- Runs between a pinion and a roller's gear in a pool robot's drive, flooded, with some fine sand.
- Pinion: 13 teeth, module 2, 20°, profile shift +0.3, 50 mm away.
- Roller gear: 29 teeth, the same module and shift, 66 mm away. Both gears' teeth lie from 1 to 9 mm off the chassis wall.
- Speed: the roller turns at 45 rpm and the pinion at 100, both ways.
- Axle: a fixed stainless sleeve, 12 mm across, standing 10.5 mm off the wall.
- End stops: the wall itself, and a ring 13 to 17.6 mm across whose face is 9.3 mm off the wall. The plate that carries the ring lies 10.5 mm off the wall.
- Load: 131 N along the pitch line at each mesh when the drive stalls, reversing with the direction.
- Number needed: 20,000 a year.

The two centre distances fix 37 teeth. Both mates are shifted out by 0.3, so this gear is shifted in by 0.3, and the distances stay standard.

Acetal is moulded to shape, runs wet without grease and hardly swells. Its teeth are 8 mm wide and, shifted in, only 3.4 mm thick at the root. Loaded at the tip, 3.8 mm above, one tooth sees 6 × 131 × 3.8 / (8 × 3.4²) = 32 MPa. That is about half of acetal's yield stress, and comes only at a stall. Even if both mesh forces of 139 N pulled the same way, the bore would press on the sleeve with 278 / (12 × 8.7) = 2.7 MPa.

A web of 2.6 mm joins the 18 mm hub to a rim 3 mm thick under the teeth, so no section is heavy enough to sink. The bore has 0.24 to 0.42 of play, draft included, and the hub 0.3 at each end. The gate sits on a small pad beside the hub, outside the thrust ring, where its stub can't rub.

CAD program (CadQuery, mm):

```python
"""Idler. It turns about Z; the chassis wall is at z = 163 (SIDE_X), and z runs outward from it."""

import math
import cadquery as cq

WALL = 3
DRAFT = 1
PLAY = 0.3  # wet running fits, on the diameter
SIDE_X = 163
PLATE_X = 173.5
MODULE, BACKLASH, ROOT_FILLET, GEAR_X, GEAR_WIDTH = 2, 0.4, 0.6, 164, 8
IDLER_TEETH = 37
SHIFT = 0.3
IDLER_SLEEVE_D = 12
IDLER_HUB, IDLER_END = 18, GEAR_X + GEAR_WIDTH
IDLER_GATE = (10.6, 4)  # the gate's pad beside the hub: its distance from the axis, and its diameter


def tan(degrees):
    return math.tan(math.radians(degrees))


def cos(degrees):
    return math.cos(math.radians(degrees))


def sin(degrees):
    return math.sin(math.radians(degrees))


def polar(r, degrees):
    return r * cos(degrees), r * sin(degrees)


def gear_radii(teeth, shift):
    """Root, pitch and tip."""
    return [MODULE * (teeth / 2 + height) for height in (shift - 1.25, 0, shift + 1)]


def gear_section(teeth, shift):
    """Involute teeth, 20 degrees, with rounded roots; one of them on +x."""
    root, pitch, tip = gear_radii(teeth, shift)
    base, foot = pitch * cos(20), root + ROOT_FILLET

    def involute(r):
        a = math.acos(min(base / r, 1))
        return math.degrees(math.tan(a) - a)

    def half(r):
        thickness = math.pi * MODULE - BACKLASH + 4 * shift * MODULE * tan(20)
        return math.degrees(thickness / 4 / pitch) + involute(pitch) - involute(r)

    toe = half(foot) + math.degrees(ROOT_FILLET / root)
    middle = (base + tip) / 2

    # the middle of the root's arc, which leaves the flank radially
    drop = foot - root * cos(toe - half(foot))
    run = root * sin(toe - half(foot))
    radius, bend = (drop**2 + run**2) / (2 * run), math.atan2(run, drop)
    x, y = foot - radius * math.sin(bend), radius * (1 - math.cos(bend))
    bend_r, bend_angle = math.hypot(x, y), half(foot) + math.degrees(math.atan2(y, x))

    section = cq.Workplane("XY", origin=(0, 0, GEAR_X)).moveTo(*polar(root, -toe))
    for k in range(teeth):
        turn = 360 * k / teeth
        if k:
            section = section.lineTo(*polar(root, turn - toe))
        section = (
            section
            .threePointArc(polar(bend_r, turn - bend_angle), polar(foot, turn - half(foot)))
            .lineTo(*polar(base, turn - half(base)))
            .threePointArc(polar(middle, turn - half(middle)), polar(tip, turn - half(tip)))
            .lineTo(*polar(tip, turn + half(tip)))
            .threePointArc(polar(middle, turn + half(middle)), polar(base, turn + half(base)))
            .lineTo(*polar(foot, turn + half(foot)))
            .threePointArc(polar(bend_r, turn + bend_angle), polar(root, turn + toe))
        )
    return section.close()


def peg(d, base, tip, draft=DRAFT):
    """A boss or core pin, d across at its base, that narrows toward its tip."""
    way = cq.Vector(*tip) - cq.Vector(*base)
    cone = cq.Solid.makeCone(d / 2, d / 2 - way.Length * tan(draft), way.Length, cq.Vector(*base), way)
    return cq.Workplane(obj=cone)


rim, hub, mid = gear_radii(IDLER_TEETH, -SHIFT)[0] - WALL, IDLER_HUB / 2, GEAR_X + GEAR_WIDTH / 2

idler = gear_section(IDLER_TEETH, -SHIFT).extrude(GEAR_WIDTH)
idler = idler.union(
    cq.Workplane("XY", origin=(0, 0, SIDE_X + PLAY)).circle(hub).extrude(IDLER_END - SIDE_X - PLAY)
)
for way in (1, -1):
    idler = idler.cut(
        cq.Workplane("XZ")
        .polyline([
            (hub + 0.3, mid + way * 1.3),
            (rim - 0.2, mid + way * 1.3),
            (rim, mid + way * 6),
            (hub - 0.1, mid + way * 6),
        ])
        .close()
        .revolve(360, (0, 0, 0), (0, 1, 0))
    )
idler = idler.union(peg(IDLER_GATE[1], (IDLER_GATE[0], 0, mid), (IDLER_GATE[0], 0, IDLER_END)))
idler = idler.cut(peg(IDLER_SLEEVE_D + 0.15 + PLAY, (0, 0, SIDE_X - 1), (0, 0, PLATE_X), 0.6))

result = idler
```
